Each finger of a prosthetic hand has a steel screw cap at its knuckle, which looks technical and has a sharp slot. It needs a smooth knuckle over it. The steel head is round, 7 mm in diameter, and stands 2.5 mm out of the drive housing's flat front face. It does not turn in use.

The opened finger and the hand's shell leave a half ball of 12 mm diameter free, centred on the head's axis 0.7 mm in front of that face. The piece carries no working load, but the wearer raps the knuckles on tables and door frames, and sweat and rain reach it. It should stay on for good. 1,600 a year.

A plain dome does it: 11 mm in diameter, 5.4 mm high, with its top cut just flat. At 1,600 a year a small ABS moulding suits it. ABS is tough enough for raps and bonds well. The mould parts at the rim, so no line crosses the visible face.

A socket in the base takes the steel head. It is 7.1 mm wide at its floor and opens with 1° of draft, which leaves 0.05 mm all round for glue. A chamfer at its mouth guides the head in. The socket is 1.8 mm deep, so the dome seats on the head's end face and its rim stays 0.7 mm clear of the housing.

Side walls are about 1.8 mm, but the crown above the socket is solid and 3.6 mm thick. It may sink slightly as it cools. The price of bonding is that the cap must be broken off to reach the slot.

The model, in CadQuery:

```python
"""Knuckle cap. A dome on the head of the steel screw cap.

The origin is on the head's axis at the dome's rim, 0.7 mm in front of the housing's front face; z points away from the housing.
"""

import math
import cadquery as cq

END_CAP_HEAD = (7, 2.5)
LEAD_IN = 0.3
DRAFT, BOND = 1, 0.05  # degrees on moulded walls; a glue line
CAP_D, CAP_HEIGHT, CAP_GAP = 11, 5.4, 0.7
TAPER = math.tan(math.radians(DRAFT))


def turned(steps):
    """A solid of revolution through (diameter, distance) pairs."""
    points = [(0, steps[0][1]), *[(d / 2, z) for d, z in steps], (0, steps[-1][1])]
    return cq.Workplane("XZ").polyline(points).close().revolve(360, (0, 0, 0), (0, 1, 0))


socket, depth = END_CAP_HEAD[0] + 2 * BOND, END_CAP_HEAD[1] - CAP_GAP
radius = CAP_D / 2
top = math.asin(CAP_HEIGHT / radius)

dome = (
    cq.Workplane("XZ")
    .lineTo(radius, 0)
    .threePointArc(
        (radius * math.cos(top / 2), radius * math.sin(top / 2)),
        (radius * math.cos(top), CAP_HEIGHT),
    )
    .lineTo(0, CAP_HEIGHT)
    .close()
    .revolve(360, (0, 0, 0), (0, 1, 0))
)

result = dome.cut(turned([(socket + 2 * LEAD_IN, 0), (socket + 2 * TAPER * depth, LEAD_IN), (socket, depth)]))
```
